The right track of a cleaning robot needs a roof, which also carries a lifting handle and a radio receiver. Positions are out from the hull wall / forward of mid-track / up from the ground, in mm.

- Side skirt, welded on below: top edge at 133 up, outer faces at 97 out and 265 fore and aft, corner radius 22.
- Track plate, on the wall and 6 thick: top edge at 104 up, with one ear to 125.5 up from -235.5 to -220.5 forward, and one to 131.5 up from 199.5 to 256 forward. A stay from each ear holds the skirt down.
- Three pegs on the wall at -160, 10 and 134 forward, 114 up: 8 mm necks, 2.5 long, under 16 mm heads. The roof is dropped on from above.
- Four M4 threads in the wall, 144 up, at -240.5, -225.5, 228.5 and 243.5. A lid hangs over the wall from 166 up.
- Handle: centre 53 out, 72 forward; four M4 screws, 32 × 122 apart; 200 N upward, acting 59 out.
- Receiver: centre 49 out, -83 forward; 3 mm screws at ±21 along, and at 36 further out, ±24 along; 8 mm cable hole 28 out.
- 200 a year.

Everything here hangs on one flat deck, so it is a single 2 mm sheet of 5052, cut by laser and bent.

A flange goes down along the hull to 108 mm. Its three slots, 9 mm wide, open downward and drop over the pegs' necks, so the pegs locate the roof while it is being screwed on. They can't hold it down, so two tabs, 30 mm wide, are bent up to 151 mm and take the wall's M4 screws, under the lid's edge.

The handle pulls at 59 mm out of 97. Of its 200 N, about 122 go to the skirt and 78 to the tabs. It gets pressed-in M4 nuts, in 5.4 mm holes.

The outer edge is rounded to 1.5 mm, since hands and legs brush past it. A grille of ten slots, 54 × 3.5, lies near the rear end.

The part in CadQuery (millimetres):

```python
"""Right fender top. x runs out from the robot's middle, so the hull's wall lies at x = 165; y runs forward from mid-track, and z up from the ground."""

import cadquery as cq

CLEAR = {3: 3.4, 4: 4.5, 5: 5.5, 6: 6.6}
CLINCH_HOLE = 5.4
SHEET, SEAM = 2, 0.25  # sheet, bent at one thickness; gap between the deck's inner edge and the hull's wall
HULL_X = 165
DECK = 135
FENDER_X, FENDER_Y, FENDER_R, DECK_BLEND = 262, 265, 22, 1.5
FENDER_TABS, FENDER_TAB_W, FENDER_TAB_TOP, FENDER_SCREW_PITCH, FENDER_SCREW_Z = (-233, 236), 30, 151, 15, 144
FENDER_SCREWS = [(y + end * FENDER_SCREW_PITCH / 2, FENDER_SCREW_Z) for y in FENDER_TABS for end in (1, -1)]  # y, z
FENDER_FLANGE_Z = 108
FENDER_FLANGE_Y = (-215, 198)
FENDER_PEGS = [(-160, 114), (10, 114), (134, 114)]
PEG_NECK = (8, 2.5)
GRILLE_AT, GRILLE_SLOT, GRILLE_PITCH, GRILLE_SLOTS = (213, -177), (54, 3.5), 8, 10
HANDLE_AT = (218, 72)
HANDLE_HOLES = (32, 122)
POD_AT = (214, -83)
POD_SCREW = 21
POD_CABLE_X, POD_HOLE = 193, 8
POD_LIP_SCREWS = [(36, 24), (36, -24)]

root, under, (rear, front) = HULL_X + 2 * SHEET, DECK - SHEET, FENDER_FLANGE_Y


def corners_of(width, height, x=0, y=0):
    return [(x + i * width / 2, y + j * height / 2) for i in (1, -1) for j in (1, -1)]


def folded(z, tip, start, end):
    """A bent strip from y = start to end: its outer face leaves the deck at z and turns along the hull's wall to tip."""
    turn = SHEET if tip > z else -SHEET
    return (
        cq.Workplane("XZ", origin=(0, end, 0))
        .moveTo(root + SHEET, z)
        .lineTo(root, z)
        .tangentArcPoint((HULL_X, z + 2 * turn), relative=False)
        .lineTo(HULL_X, tip)
        .lineTo(HULL_X + SHEET, tip)
        .lineTo(HULL_X + SHEET, z + 2 * turn)
        .tangentArcPoint((root, z + turn), relative=False)
        .lineTo(root + SHEET, z + turn)
        .close()
        .extrude(end - start)
    )


def deck_holes(points, diameter):
    return cq.Workplane("XY", origin=(0, 0, under)).pushPoints(points).circle(diameter / 2).extrude(SHEET)


# A fender's top as bent. Its flange drops over three pegs on the hull, and two tabs are screwed on from outside.
(a, b), (c, d) = ((y - FENDER_TAB_W / 2, y + FENDER_TAB_W / 2) for y in FENDER_TABS)
edge, relief, gap = HULL_X + SEAM, root + 1, rear - b
inner = [(edge, FENDER_Y, d + gap), (relief, d + gap, d), (root, d, c), (relief, c, c - gap), (edge, c - gap, front + gap), (relief, front + gap, front),
         (root, front, rear), (relief, rear, b), (root, b, a), (relief, a, a - gap), (edge, a - gap, -FENDER_Y)]

top = (
    cq.Workplane("XY", origin=(0, 0, under))
    .polyline([(FENDER_X, -FENDER_Y), (FENDER_X, FENDER_Y)] + [(x, y) for x, *ends in inner for y in ends])
    .close()
    .extrude(SHEET)
    .edges("|Z and >X")
    .fillet(FENDER_R)
    .faces(">Z")
    .edges()
    .filter(lambda e: e.Center().x > relief + 1)
    .fillet(DECK_BLEND)
)

top = top.union(folded(DECK, FENDER_FLANGE_Z, rear, front))
for y in FENDER_TABS:
    top = top.union(folded(under, FENDER_TAB_TOP, y - FENDER_TAB_W / 2, y + FENDER_TAB_W / 2))

for y, z in FENDER_PEGS:
    top = top.cut(
        cq.Workplane("YZ", origin=(HULL_X, y, FENDER_FLANGE_Z))
        .slot2D(2 * (z - FENDER_FLANGE_Z) + PEG_NECK[0] + 1, PEG_NECK[0] + 1, 90)
        .extrude(SHEET)
    )

top = top.cut(
    cq.Workplane("XY", origin=(*GRILLE_AT, under))
    .rarray(1, GRILLE_PITCH, 1, GRILLE_SLOTS)
    .slot2D(*GRILLE_SLOT)
    .extrude(SHEET)
)
top = top.cut(deck_holes(corners_of(*HANDLE_HOLES, *HANDLE_AT), CLINCH_HOLE))
top = top.cut(cq.Workplane("YZ", origin=(HULL_X, 0, 0)).pushPoints(FENDER_SCREWS).circle(5 / 2).extrude(SHEET))
top = top.cut(deck_holes([(POD_AT[0] + x, POD_AT[1] + y) for x, y in [(0, POD_SCREW), (0, -POD_SCREW)] + POD_LIP_SCREWS], CLEAR[3]))
top = top.cut(deck_holes([(POD_CABLE_X, POD_AT[1])], POD_HOLE))

result = top
```
